The middle phase of a 630 kVA transformer needs its core limb: an upright magnetic path inside the coil. The winding makes 11.55 V a turn at 50 Hz. I want a clear margin to saturation. Iron loss runs day and night, so it matters too.

The coil's bore is oblong: two arcs of 104 mm radius, centred 25 mm in front of and behind the limb's axis. A flat cuts off the rear arc 123 mm from that axis. Leave about 10 mm round the limb for binding tape and wedges. An insulated tie, 14 mm thick and 80 mm wide at its base, lies flat against the front and another against the rear; their outer faces are 120 mm from the axis.

Above and below, the limb joins yokes of stacked sheet whose axes are 970 mm apart. They will be built to match your section. The upper yoke is fitted sheet by sheet after the coil is on. We make 500 transformers a year.

A single rectangular stack in this bore would have about 236 cm² of steel and run at 2.2 T, in saturation. Six packets fill the oblong much better. They are 180, 170, 155, 135, 115 and 95 mm wide, and 212 mm deep in all. Every corner lies 93 to 94 mm from its arc's centre, which leaves the 10 mm for tape and wedges.

At 96% fill that is 323 cm², and 11.55 / (4.44 × 50 × 0.0323) = 1.61 T. The outermost packet, at 95 mm, still gives the 80 mm ties a flat seat.

The sheets are 0.3 mm grain-oriented steel with the flux along the grain; thin sheets keep eddy loss down. They are sheared to a 90° point at both ends, 970 mm from tip to tip, so flux divides left and right across 45° joints. The ends are staggered in five steps of 4 mm, which lets flux bypass each gap through the next sheets.

CAD program (build123d, mm):

```python
"""Centre limb."""

from build123d import *

LIMB_PITCH = 435
PACKETS = ((180, 50), (170, 64), (155, 77), (135, 89), (115, 98), (95, 106))  # sheet width and half stack, 323 cm2 net
CORE_W = PACKETS[0][0]
WINDOW_H = 790
LAP_STEPS, LAP_STEP = 5, 4  # the stagger of the step-lap joints
YOKE_PITCH = WINDOW_H + CORE_W


def stepped_stack(sheet):
    """Packets of mitred sheets that lie square to y; sheet(h, lap) gives the corners of one of half width h, where the limbs stand lap high."""
    with BuildPart() as stack:
        start = 0
        for width, end in PACKETS:
            book = (end - start) / LAP_STEPS  # the steps repeat every ten sheets, and are drawn once in each packet
            for step in range(LAP_STEPS):
                with BuildSketch(Plane.XZ.offset(start + step * book)):
                    Polygon(*sheet(width / 2, (step - LAP_STEPS // 2) * LAP_STEP), align=None)
                    Rectangle(2 * LIMB_PITCH + width, YOKE_PITCH + width, mode=Mode.INTERSECT)  # the whole core's outline, which takes nothing off this limb
                extrude(amount=book)
            start = end
        mirror(about=Plane.XZ)
    return stack.part


end = YOKE_PITCH / 2

result = stepped_stack(lambda h, lap: [(x, z + lap) for x, z in ((0, -end), (h, h - end), (h, end - h), (0, end), (-h, end - h), (-h, h - end))])
```
